- Guides a robot joint's wires along its axis and keeps them off the motor shaft, which turns round them at 1,500 rpm.
- It turns with the joint's output and carries the output's encoder ring, so it must run true.
- Datum: the output cap's face on which the next link bears, z = 0, with z toward that link. The cap's boss stands 5 mm beyond this face.
- Front: a Ø15 bore in the cap, from z = 0 to 4.2, ending at a stop.
- Back: a ball bearing of 15 mm bore, from z = -103 to -99. The length between the two changes with heat.
- The encoder ring, bore 15, sits just behind that bearing.
- The motor shaft's bore is Ø17.
- A circuit board with a Ø16 hole lies at z = -115.
- Finished plugs, 10.7 mm across corners, must pass, with a soft bush at least 1 mm thick in each mouth.
- 600 a year.

Plugs and bearing leave little choice of section. A 10.7 mm plug passes an 11 mm bush; with 1 mm of bush round it the bore is 13 mm. Inside a 15 mm bearing that leaves a wall of 1 mm, and the outside clears the turning shaft by 1 mm.

Drawn 304 tube of 16 x 1.5 mm has this bore and leaves about 1 mm on the diameter to grind. It is sawn to 117.2 mm and ground centreless, which makes it round and straight enough for the encoder ring. Only then is it chamfered 0.3 mm outside at the rear, which grinding would take off again, and deburred so that no edge can cut a wire.

Grinding leaves two diameters. The front 4.2 mm is 15.04 mm and is pressed into the cap up to its stop. The rest is 14.99 mm, so it slides in the rear bearing when the joint warms up and puts no thrust on it. The rear mouth ends 2 mm short of the circuit board, where the bush's rim still fits.

CAD program (build123d, mm):

```python
"""Cable tube 32. The brief's z = 0 lies at z = 54 here; z points the same way."""

from dataclasses import dataclass
from functools import cache
from build123d import *

TRUE_PLAY = 0.01
FLANGE_T = 8
CAP_T = 4
BOSS_T = 5
TUBE_END = -59
SHIELD_GRIP = {32: 0.05, 25: 0.04, 17: 0.03}  # by size of gear: the spigot (h7) over its seat (H7), at their tightest
DOWEL_FLOAT = 0.5
TUBE_D, TUBE_BORE, TUBE_GRIP, TUBE_STOP = 15, 13, 0.04, 0.8


def spaced(count):
    """Evenly spaced angles that leave 0 free."""
    return [(i + 0.5) * 360 / count for i in range(count)]


@dataclass(frozen=True)
class Size:
    """One of the three sizes of joint. The gear's sizes are those of a hat-type strain wave unit with cross roller bearing."""
    gear: int
    gear_d: float
    gear_l: float
    ring_t: float
    mount_pcd: float
    out_d: float
    out_pcd: float
    flex_d: float
    thread: int
    pilot_d: float
    motor_d: float
    rotor_d: float
    can_d: float
    brake_d: float
    board: str
    bulkhead: float
    tie_r: float
    screws: tuple  # lengths: into the link, into the motor housing, into the output
    out_screws: int
    rim_screws: int  # round its roll hub
    motor_nm: float
    brake_nm: float
    rating: tuple  # at the joint: rated and peak N m, degrees a second
    grams: tuple  # flexspline with outer ring, circular spline, wave generator, stator, rotor, brake
    hub_rise: float = 0  # how far the roll hub's middle stands into the next link

    ring_top = property(lambda s: FLANGE_T + s.ring_t)
    top = property(lambda s: FLANGE_T + s.gear_l)
    face = property(lambda s: s.top + CAP_T)  # where the driven link bears
    cam_seat = property(lambda s: s.top - 14)
    cam_top = property(lambda s: s.top - 3)
    cam_end = property(lambda s: s.top - 0.3)
    shaft_tip = property(lambda s: s.face - 0.4)
    tube_tip = property(lambda s: s.face + BOSS_T - TUBE_STOP)
    out_angles = property(lambda s: spaced(s.out_screws))
    mouth_d = property(lambda s: s.flex_d + 0.4)
    cap_pcd = property(lambda s: s.out_pcd - 1)
    shield_seat = property(lambda s: s.motor_d + 2)
    shield_spigot_d = property(lambda s: s.shield_seat + SHIELD_GRIP[s.gear])
    shield_pcd = property(lambda s: (s.shield_seat + s.can_d) / 2)
    dowel_slot_r = property(lambda s: s.shield_pcd / 2 - DOWEL_FLOAT)
    brake_pcd = property(lambda s: s.brake_d + 2)
    lead_r = property(lambda s: s.motor_d / 2 - 2.5)
    notch_r = property(lambda s: s.lead_r + 1)
    case_seal = property(lambda s: s.out_d + 3)
    cap_seal = property(lambda s: s.flex_d + 3)


LARGE = Size(32, 142, 42, 28, 132, 110, 100, 82, 5, 60, 108, 78, 122, 70, "large", 12, 38, (45, 35, 20), 16, 18, 2.1, 2.5, (160, 330, 90), (1600, 1000, 300, 470, 330, 260))


def chamfered(profile):
    """(radius, z) corners of a closed profile of (diameter, z) or (diameter, z, chamfer)."""
    corners, out = [Vector(p[0] / 2, p[1]) for p in profile], []
    for i, (p, here) in enumerate(zip(profile, corners)):
        sides = (corners[i - 1], corners[(i + 1) % len(corners)])
        out += [here + (side - here).normalized() * p[2] for side in sides] if len(p) > 2 else [here]
    return [(v.X, v.Y) for v in out]


def half_section(profile):
    """The sketch that is revolved about z."""
    return Face(Wire.make_polygon([(r, 0, z) for r, z in chamfered(profile)]))


def revolved(profile):
    with BuildPart() as part:
        revolve(half_section(profile), Axis.Z)
    return part.part


def tube_profile(s):
    """Ground steel: pressed into the output cap, and carried by a ball bearing beside its encoder ring, in which it slides."""
    journal, seat = TUBE_D - TRUE_PLAY, TUBE_D + TUBE_GRIP
    return [(TUBE_BORE, TUBE_END), (journal, TUBE_END, 0.3), (journal, s.face), (seat, s.face), (seat, s.tube_tip), (TUBE_BORE, s.tube_tip)]


@cache
def make_cable_tube_32():
    return revolved(tube_profile(LARGE))


result = make_cable_tube_32()
```
